- A corner post of a small equipment cabinet that carries a robot arm on its lid.
- Above and below it stand 40 mm corner cubes, with facing sides 168 mm apart. An M8 screw on the post's axis comes through each cube and reaches 12 mm into the post.
- Side panels have rims 7.8 mm thick that enter the post by 4 mm, on the middle of its faces.
- Users will add brackets to one outward face later, with M8 slot nuts up to 13 mm across their corners, while the cabinet stays closed.
- Load: about 0.5 kN up or down, from the arm's tilting moment.
- Outdoors under a lid; damp air.
- 80 a year are needed.

Panels, nuts and end screws all suit standard 40 × 40 slotted profile, so the post is a 168 mm sawn length of 6063. Its 8 mm slots take the 7.8 mm panel rims without any extra strip.

The core is tapped M8 at both ends, 16 mm deep for the screws' 12 mm. A load of 0.5 kN is small for an M8 thread.

With cubes on both ends, nothing can slide into a slot any more. So the outward slot has two round mouths of 14 mm, milled through its lips, which pass a 13 mm nut. They lie 22 mm from the ends and leave 110 mm of unbroken lip between them for clamping. The profile is anodised against damp.

CAD program (CadQuery, mm):

```python
"""Upright profile. Near each end a round mouth lets nuts into its outer slot."""

import cadquery as cq

PROFILE, SLOT, LIP, SLOT_W, SLOT_DEEP = 40, 8, 4.5, 20, 12.5  # 40 x 40 profile, slot 8
CABINET = (500, 600, 248)
SLOT_MOUTH, SLOT_MOUTH_IN = 14, 22  # round mouths in the uprights' outer slots
PITCH = {2: 0.4, 2.5: 0.45, 3: 0.5, 4: 0.7, 5: 0.8, 6: 1, 8: 1.25, 10: 1.5, 12: 1.75, 16: 2}


def profile_outline():
    edge = PROFILE / 2
    slot = [(SLOT / 2, edge), (SLOT / 2, edge - LIP), (SLOT_W / 2, edge - LIP), (SLOT_W / 2, edge - LIP - 2.5), (SLOT_W / 2 - 5.5, edge - SLOT_DEEP)]
    side = [(edge - 0.6, edge - 0.6), (edge - 2, edge), *slot, *((-x, y) for x, y in slot[::-1]), (2 - edge, edge)]
    return [p for turned in zip(*(((x, y), (-y, x), (-x, -y), (y, -x)) for x, y in side)) for p in turned]


PROFILE_LENGTHS = [size - 2 * PROFILE for size in CABINET]


def make_profile(length):
    return (
        cq.Workplane("XY")
        .circle((8 - PITCH[8]) / 2)
        .polyline(profile_outline())
        .close()
        .extrude(length / 2, both=True)
        .faces(">Z")
        .workplane(origin=(0, 0, 0))
        .hole(8, 16)
        .faces("<Z")
        .workplane(origin=(0, 0, 0))
        .hole(8, 16)
    )


SLOT_MOUTHS = [(0, side * (PROFILE_LENGTHS[2] / 2 - SLOT_MOUTH_IN)) for side in (-1, 1)]

upright = (
    make_profile(PROFILE_LENGTHS[2])
    .copyWorkplane(cq.Workplane("XZ", origin=(0, -PROFILE / 2, 0)))
    .pushPoints(SLOT_MOUTHS)
    .hole(SLOT_MOUTH, LIP + 1)
)

result = upright
```
